This upright wall carries a motor-driven glass burette in front and its drives behind; 400 a year. Positions are (sideways, height) in mm from the centreline and the bench. Valve in front and motor mount behind both have 25 mm spigots at (0, 244). The valve takes M3 screws at (±19, 236); the mount has a 2.5 mm dowel 15.25 below its spigot, and M3 screws on a 31 square pass through to its motor. Behind, M4 screws hold the piston drive at (0, 154) and (0, 172) and guide-rod blocks at (±13, 22) and (±13, 122), M3 a sensor at (37, 107) and posts at (±42, 275). In front, a barrel bracket takes M4 at (±18, 135) and must slide down 12. A 16 wide nose sweeps through from 47 to 117. The case, 100.4 wide inside and open from 7.5 to 284.5, slides on from behind; M3 screws enter at the bottom (±25) and top centre. A stall puts 160 N on valve and screw, 50 apart.

At stall, 160 N on lines 50 mm apart bends this wall with 8 N m. I use 6 mm aluminium 5052 plate. Its most stressed section, through the upper guide block's countersinks, is about 81 x 6 mm, so the stress is 8,000 / 486 = 16 MPa.

Laser cutting makes the 99 mm wide outline and the 19 x 72 mm slot for the moving nose. Valve and motor must share an axis, so one 25 mm bore, cut on the mill, takes both spigots. The dowel's slot is cut in the same set-up and points at the bore, so the dowel only clocks the mount.

The guide blocks' screws are countersunk flush, which lets the barrel's bracket slide down past them. The body stops 2 mm short of the case's inner top so that the case goes on freely. Only a 12 mm lug has the full height, for the top screw. The edges are tapped for M3, 7.5 mm deep, and the plate is anodised.

The model, in OpenSCAD:

```openscad
// Bulkhead.

$fn = 96;
eps = 0.01;

PITCH_3 = 0.5;
CLEAR_3 = 3.4;
CLEAR_4 = 4.5;
SINK_3 = 6.72;  // ISO 10642 heads
SINK_4 = 8.96;
SHEET = 1.5;
EDGE = 0.3;  // lead-in of the bore for the spigots
DOWEL_FIT = 0.02;  // a dowel's holes are reamed so much smaller where it is pressed in, and so much larger where it slips
DOWEL_FLOAT = 0.2;  // the slot lets the dowel shift so much each way, toward the bore and away from it
MOTOR_HOLES = 31;
BLOCK_SCREWS = [10, 28];
SLIDE_H = 30;
HALL_HOLE = 5;
MODULE_Z = 6;
MODULE_TOP = 286;
CASE_SCREW_X = 25;
BULKHEAD_Y = 36;
BULKHEAD_T = 6;
BULKHEAD_W = 99;
BULKHEAD_BACK = BULKHEAD_Y + BULKHEAD_T;
BULKHEAD_MID = BULKHEAD_Y + BULKHEAD_T / 2;
CASE_PLAY = 2;  // the case's top clears the bulkhead, whose lug alone rises to the cover's tab
LUG_W = 12;
CASE_POST_X = 42;
CASE_POST_Z = 275;
STROKE = 60;
PISTON_MOTOR_Z = 182;
SLIDE_TOP = 117;
NOSE_W = 16;
NOSE_H = 10;
ROD_BLOCK_H = 10;
ROD_BLOCK_SCREW_X = 13;  // the countersinks keep clear of the slot for the slide's nose
SLIDE_LOW = SLIDE_TOP - SLIDE_H - STROKE;
ROD_BLOCK_ZS = [SLIDE_LOW - ROD_BLOCK_H / 2, SLIDE_TOP + ROD_BLOCK_H / 2];
PISTON_HALL = [37, 102];
BRACKET_Z = 129;
BRACKET_H = 12;
BRACKET_SCREW_X = 18;
VALVE_Z = 244;
VALVE_SCREW = [19, -8];
VALVE_PILOT = 25;
MOUNT_D = 36;
MOUNT_DOWEL_D = 2.5;
MOUNT_DOWEL_R = (MOUNT_D + VALVE_PILOT) / 4;  // clocks the mount, and with it the valve's Hall switch, to 0.1 degree

function corners(w, h, x = 0, y = 0) =
    [for (j = [-1, 1], i = [-1, 1]) [x + i * w / 2, y + j * h / 2]];

// Points in the bulkhead's face, as [x, z]
VALVE_POINTS = [for (side = [-1, 1]) [side * VALVE_SCREW[0], VALVE_Z + VALVE_SCREW[1]]];
BRACKET_POINTS = [for (side = [-1, 1]) [side * BRACKET_SCREW_X, BRACKET_Z + BRACKET_H / 2]];
ROD_BLOCK_POINTS = [for (z = ROD_BLOCK_ZS, x = [-ROD_BLOCK_SCREW_X, ROD_BLOCK_SCREW_X]) [x, z]];
CASE_POSTS = [for (x = [-CASE_POST_X, CASE_POST_X]) [x, CASE_POST_Z]];

low = MODULE_Z + SHEET;
high = MODULE_TOP - SHEET;

module outline() {
    w = BULKHEAD_W;
    h = high - CASE_PLAY - low;
    c = 2;  // clear of the case's weld
    translate([0, low + h / 2])
        hull() {
            square([w - 2 * c, h], center = true);
            square([w, h - 2 * c], center = true);
        }
    translate([-LUG_W / 2, high - CASE_PLAY - eps])
        square([LUG_W, CASE_PLAY + eps]);
}

module nose_slot() {
    r = 2;
    translate([0, SLIDE_TOP - (STROKE + NOSE_H) / 2])
        offset(r)
            square([NOSE_W + 3 - 2 * r, STROKE + NOSE_H + 2 - 2 * r], center = true);
}

// Holes through the bulkhead from its front; sink is the diameter of a countersink or lead-in.
module holes(points, d, sink = 0) {
    for (p = points)
        translate([p[0], BULKHEAD_Y, p[1]])
            rotate([90, 0, 0]) {
                translate([0, 0, -BULKHEAD_T - eps])
                    cylinder(d = d, h = BULKHEAD_T + 2 * eps);
                if (sink > 0)
                    translate([0, 0, -(sink - d) / 2 - eps])
                        cylinder(r1 = d / 2 - eps, r2 = sink / 2 + eps, h = (sink - d) / 2 + 2 * eps);
            }
}

// A blind thread down from the origin, drilled three pitches deeper.
module tapped(m, pitch, depth) {
    translate([0, 0, -depth])
        cylinder(d = m, h = depth + eps);
    translate([0, 0, -depth - 3 * pitch])
        cylinder(d = m - pitch, h = depth + 3 * pitch + eps);
}

// A dowel's slot, pointing at the valve's bore.
module dowel_slot(d) {
    translate([0, BULKHEAD_BACK + eps, VALVE_Z - MOUNT_DOWEL_R])
        rotate([90, 0, 0])
            linear_extrude(BULKHEAD_T + 2 * eps)
                hull()
                    for (s = [-1, 1])
                        translate([0, s * DOWEL_FLOAT])
                            circle(d = d + DOWEL_FIT);
}

difference() {
    translate([0, BULKHEAD_BACK, 0])
        rotate([90, 0, 0])
            linear_extrude(BULKHEAD_T)
                difference() {
                    outline();
                    nose_slot();  // the slide's nose runs here
                }
    holes(corners(MOTOR_HOLES, MOTOR_HOLES, 0, VALVE_Z), CLEAR_3, SINK_3);
    holes([[0, VALVE_Z]], VALVE_PILOT, VALVE_PILOT + 2 * EDGE);  // one bore centres the valve and its motor, and takes the piston's thrust
    holes(concat(VALVE_POINTS, [[PISTON_HALL[0], PISTON_HALL[1] + HALL_HOLE]]), 3);
    dowel_slot(MOUNT_DOWEL_D);
    holes(CASE_POSTS, CLEAR_3);
    holes(BRACKET_POINTS, 4);
    holes(ROD_BLOCK_POINTS, CLEAR_4, SINK_4);  // flush, so that the barrel's bracket slides past
    holes([for (z = BLOCK_SCREWS) [0, PISTON_MOTOR_Z - z]], CLEAR_4);
    for (x = [-CASE_SCREW_X, CASE_SCREW_X])
        translate([x, BULKHEAD_MID, low])
            rotate([180, 0, 0])
                tapped(3, PITCH_3, 7.5);
    translate([0, BULKHEAD_MID, high])
        tapped(3, PITCH_3, 7.5);
}
```
